Inside a laboratory shaker's plastic lid, this liner surrounds a well plate and carries a heated ceiling of 102 °C, whose heat it must keep from the lid. From the middle of the lid's rim, the shell is 181 x 149 mm inside at z = 6 to 8, with 14 mm corners, a 150 mm wide steel plate on its rear wall to y = 71.6, wires leaving at x = 33 beside it, and M3 pillars ending at z = 8 at (±63, 59) and (±84.5, -11). The ceiling, 150 x 110 x 2 mm, lies with its underside at z = 41, centred at y = -8, with M3 studs at x = ±69, y = -57 and 41, and 124 x 82 mm of heater and foam on its back, centred at y = -2; below, orbiting screw heads reach z = 2 and clips x = ±71, and 1,000 liners are needed a year.

The liner touches the hot ceiling and the lid, so it must insulate and stay stiff at 102 °C. PBT-GF30 does both. Its 2 mm walls have about 1,070 mm² of section and 33 mm of height, so with 75 K across them they pass 0.27 x 0.00107 / 0.033 x 75 = 0.7 W.

Injection moulding forms box, flange and ledge in one shot, with walls drafted by 1.5 degrees. The cavity is 153 x 113 mm at its mouth and clears the clips by almost 5 mm. At the top it leaves 0.5 mm round the ceiling, which hangs under a ledge. The ledge's 126 x 84 mm window lets heater and foam through. Its 3.7 mm stud holes let metal and plastic grow unequally.

A beaded mouth ends at z = 4, 2 mm above the screw heads. The flange fills the lid's opening with 0.3 mm to spare and screws to the four pillars. At the rear it is cut back 1 mm clear of the steel plate, with an 8 mm slot for the wires.

CAD program (FreeCAD, mm):

```python
"""Liner. An insulating box with a beaded mouth; the heated ceiling hangs under its ledge."""

import math

import FreeCAD as App
import Part
from FreeCAD import Vector

LID_CABLE = (33, 73.5)
LID_AT = (0, 2, 89)
LID_W = 187
LID_L = 155
LID_R = 17
LID_SCREWS = [(-63, 59), (63, 59), (-84.5, -11), (84.5, -11)]
LINER, LINER_Y, LINER_Z, LINER_T, LINER_R, LINER_DRAFT = (153, 113), -8, 6, 2, 2, 1.5
FLANGE_INSET, BEAD_H = 3.2, 2
LINER_NOTCH = 8
LINER_NOTCH_Y = 65
CEILING_Z = 41
CEILING_T = 2
CEILING_STUDS = [(x, LINER_Y + y) for y in (-49, 49) for x in (-69, 69)]
LID_FOIL = (122, 80)
BACK_PLATE = (150, 44)
BACK_PLATE_T = 3
LEDGE_Z = CEILING_Z + CEILING_T
OVER_WELLS = (0, -LID_AT[1])


def rounded(size, r, z, at, grow):
    """A round-cornered rectangular wire at height z."""
    x, y = size[0] / 2 - r, size[1] / 2 - r
    r += grow
    corners = [(x, y), (-x, y), (-x, -y), (x, -y)]
    arcs = [
        Part.makeCircle(r, Vector(at[0] + cx, at[1] + cy, z), Vector(0, 0, 1), 90 * i, 90 * (i + 1))
        for i, (cx, cy) in enumerate(corners)
    ]
    edges = []
    for i, arc in enumerate(arcs):
        following = arcs[(i + 1) % 4]
        start = arc.valueAt(arc.LastParameter)
        end = following.valueAt(following.FirstParameter)
        edges += [arc, Part.makeLine(start, end)]
    return Part.Wire(edges)


def slab(size, r, z0, z1, taper=0, at=(0, 0), grow=0):
    """A round-cornered block that narrows from z0 to z1."""
    inset = abs(z1 - z0) * math.tan(math.radians(taper))
    return Part.makeLoft([rounded(size, r, z0, at, grow), rounded(size, r, z1, at, grow - inset)], True, True)


def pegs(places, d, z0, z1, taper=0):
    """Bosses or holes that narrow from z0 to z1."""
    h = z1 - z0
    r = d / 2
    return [Part.makeCone(r, r - h * math.tan(math.radians(taper)), h, Vector(x, y, z0)) for x, y in places]


def floor_at(part, z):
    """The largest flat face at that height."""
    flat = [f for f in part.Faces if f.BoundBox.ZLength < 0.01 and abs(f.CenterOfMass.z - z) < 0.01]
    return max(flat, key=lambda f: f.Area)


mouth, top, at = LINER_Z - BEAD_H, LINER_Z + LINER_T, (0, LINER_Y)

flange = slab((LID_W, LID_L), LID_R, LINER_Z, top, 1, grow=-FLANGE_INSET)
box = slab(LINER, LINER_R, LINER_Z, LEDGE_Z + LINER_T, LINER_DRAFT, at, LINER_T)
bead = slab(LINER, LINER_R, LINER_Z, mouth, LINER_DRAFT, at, LINER_T)
cavity = slab(LINER, LINER_R, mouth, LEDGE_Z, LINER_DRAFT, at)
liner = flange.fuse(box).fuse(bead).removeSplitter().cut(cavity).removeSplitter()

flange_top = floor_at(liner, top)
edges = list(floor_at(liner, mouth).Edges)
for wire in flange_top.Wires:
    if not wire.isSame(flange_top.OuterWire):
        edges += wire.Edges
edges += floor_at(liner, LEDGE_Z + LINER_T).Edges
liner = liner.makeFillet(0.9, edges)

liner = liner.cut(slab(LID_FOIL, 2, LEDGE_Z, LEDGE_Z + LINER_T, 3, OVER_WELLS, grow=2))
for peg in pegs(CEILING_STUDS, 3.7, LEDGE_Z, LEDGE_Z + LINER_T, 1) + pegs(LID_SCREWS, 3.6, LINER_Z, top, -1):
    liner = liner.cut(peg)

plate_w = BACK_PLATE[0] + 1
plate_y = LID_L / 2 - FLANGE_INSET - BACK_PLATE_T - 0.7
liner = liner.cut(Part.makeBox(plate_w, 20, LINER_T, Vector(-plate_w / 2, plate_y, LINER_Z)))
liner = liner.cut(slab((LINER_NOTCH, 20), 3, LINER_Z, top, at=(LID_CABLE[0], LINER_NOTCH_Y + 10)))

result = liner.removeSplitter()
Part.show(result)
```
